A navigation scanner looks out over the scrubber's roof. It needs a seat on the front face of an upright steel rib.

Take the middle of the rib's face, level with the scanner's foot, as zero. The scanner is 56 mm in diameter and weighs 260 g, or about 320 g with the plastic cap that snaps on its top. Its axis is vertical, 45 mm ahead of the face. Three M4 threads in its foot lie on a 40 mm circle, one of them straight ahead, and its cable leaves through the middle of the foot. The rib has two M5 threads, 20 mm to each side and 21 mm down. The edging of a cable slot begins 34 mm down.

The seat must hold the scanner level while the machine bumps over thresholds; allow 5 g. It's dry under the roof. One per machine, 300 a year.

An angle with one bend is enough. The upright leg lies on the rib and ends 31 mm down, above the slot's edging. The flat leg reaches 78 mm forward, so the scanner's whole foot rests on it, with 5 mm beyond its front edge.

At 5 g the scanner and its cap pull with 16 N, 45 mm out: 0.7 N m. In a bend 70 mm wide and 3 mm thick that is under 7 MPa. Thickness is there for stiffness, since a seat that nods would tilt the scan. The width also gives the two rib screws a 40 mm base.

The holes are 4.5 and 5.5 mm for the M4 and M5 screws. A 14 mm hole in the middle lets the cable straight down.

Mild steel S235 is stiff and cheap here. It is laser-cut, bent once and powder coated.

CAD program (build123d, mm):

```python
"""Laser bracket. From the rib's face, at the laser's foot."""

import math
from build123d import *

CUT = Mode.SUBTRACT
UP = (0, 0, 1)
FORE = (0, 1, 0)
RIGHT = (1, 0, 0)
SIDES = (-1, 1)  # left, right
CLEAR = {3: 3.4, 4: 4.5, 5: 5.5, 6: 6.6, 8: 9}  # clearance holes
BEND_R = {2: 2, 3: 4}  # inner bend radius by sheet thickness
LASER_Y = 107
RIB_Y = (-290, 62)


def on(point, normal=UP, x_dir=None):
    """A place whose z axis is the normal."""
    return Location(Plane(origin=point, z_dir=normal, x_dir=x_dir) if x_dir else Plane(origin=point, z_dir=normal))


def circle_of(diameter, count, start=0):
    return [(diameter / 2 * math.cos(math.radians(a)), diameter / 2 * math.sin(math.radians(a))) for a in (start + 360 * k / count for k in range(count))]


def bore(diameter, places, depth, mode=CUT):
    """Holes that enter at each place, against its z axis."""
    with Locations(*places):
        Cylinder(diameter / 2, depth, align=(Align.CENTER, Align.CENTER, Align.MAX), mode=mode)


def folded(points, thickness, radius):
    """The section of bent sheet: its middle line runs through the points; radius is the inner one."""
    line = [Vector(*p) for p in points]
    ways = [(b - a).normalized() for a, b in zip(line, line[1:])]
    legs = list(zip([ways[0], *ways], [*ways, ways[-1]]))
    skins = {side: [p + Vector(a.Y + b.Y, -a.X - b.X) * (side * thickness / 2 / (1 + a.dot(b))) for p, (a, b) in zip(line, legs)] for side in SIDES}
    with BuildSketch() as section:
        Polygon(*skins[1], *skins[-1][::-1], align=None)
        for side, skin in skins.items():
            for p, (a, b) in list(zip(skin, legs))[1:-1]:
                fillet(section.vertices().sort_by_distance(p)[0], radius + thickness * (a.cross(b).Z * side > 0))
    return section.sketch


def moved(points, centre):
    return [(centre[0] + x, centre[1] + y) for x, y in points]


def level(points, z, normal=UP):
    return [on((x, y, z), normal, RIGHT) for x, y in points]


LASER_Z, LASER_SCREWS, BRACKET_SCREWS = 1037, circle_of(40, 3, 90), [(-20, 1016), (20, 1016)]


def sheet_along_x(points, thickness, x0, x1):
    """Bent sheet whose section lies in y and z."""
    extrude(Plane.YZ.offset(x0) * folded(points, thickness, BEND_R[thickness]), x1 - x0, dir=RIGHT)


with BuildPart() as bracket:
    sheet_along_x([(1.5, -31), (1.5, -1.5), (78, -1.5)], 3, -35, 35)
    bore(CLEAR[4], level(moved(LASER_SCREWS, (0, LASER_Y - RIB_Y[1])), 0), 3)
    bore(14, level([(0, LASER_Y - RIB_Y[1])], 0), 3)
    bore(CLEAR[5], [on((x, 3, z - LASER_Z), FORE) for x, z in BRACKET_SCREWS], 3)

result = bracket.part
```
